Two round aluminium parts of a robot arm, both 116 mm across, face each other over a 3.6 mm gap. One turns against the other at up to 180°/s, a full turn each way. An endless rubber band, 5 mm wide, 1 mm thick and 110 mm in free bore, is to close the gap against splashes and dust. Rubber would grab the turning part, so we need something under it that slides.

Each rim has a step beside the gap, 0.8 mm wide and cut down to 112.6 mm diameter. Together they form a channel 5.2 mm wide. The band should end about level with the 116 mm rims. Your part goes on once the joint is screwed together, over one of those rims, and the band is then rolled onto it. It must come off again for service. Temperature is 0 to 50 °C. Plan for 9,000 a year.

The part must slide on aluminium at 3.14 × 56.3 = 177 mm/s without grease, so it is PTFE. It is a plain ring turned from tube: bore 112.64 mm, outside 114.2 mm and 5 mm wide, which leaves 0.2 mm in the channel.

The thickness follows from the step. The rims stand 1.7 mm above it; 0.8 mm of ring and 1 mm of rubber bring the band 0.1 mm proud. On 114.2 mm the band is stretched by nearly 4 %, and that tension alone holds the ring on its seats, as long as the slit stays open.

To pass a 116 mm rim the ring has to open by about 3.14 × (116 − 112.64) = 10.6 mm. It is therefore slit through with a 2 mm cut and sprung apart by hand. The band covers the slit.

The slit's width follows from 50 °C. Drawn down onto its seats, the ring keeps 2 − 3.14 × 0.04 = 1.87 mm of it. From 20 to 50 °C PTFE outgrows aluminium by about 0.0001 per degree, which is 354 × 0.0001 × 30 = 1.06 mm round the ring. That leaves 0.81 mm at 50 °C, and the slit stays open to about 70 °C. Of a 1 mm slit only 0.87 mm would be left on the seats: the ends would meet at about 45 °C, and at 50 °C the ring would stand some 0.06 mm in diameter off its seats.

The model, in CadQuery:

```python
"""Large slide ring."""

import cadquery as cq

LARGE = dict(
    radius=58,
    rim=3,  # bright ring of the output flange
)

BAND_SEAT = (1.7, 0.8)  # steps on both sides of the gap, which slide ring and band bridge: in from the rim, deep
BAND_WIDTH = 5
SLIDE_RING = 0.8
SLIDE_RING_SLIT = 2  # it opens, to pass over the housing; the ring's growth takes up 1.06 of it by 50 C
FIT = 0.02  # added to the seat's radius, for the ring's bore

size = LARGE
seat, low = size["radius"] - BAND_SEAT[0], size["rim"] - BAND_SEAT[1]

slit = cq.Workplane("XY").box(size["radius"], SLIDE_RING_SLIT, size["radius"], centered=(False, True, True))

strip = (
    cq.Workplane("XY", origin=(0, 0, low))
    .circle(seat + SLIDE_RING)
    .circle(seat + FIT)
    .extrude(BAND_WIDTH)
    .cut(slit)
)

result = strip
```
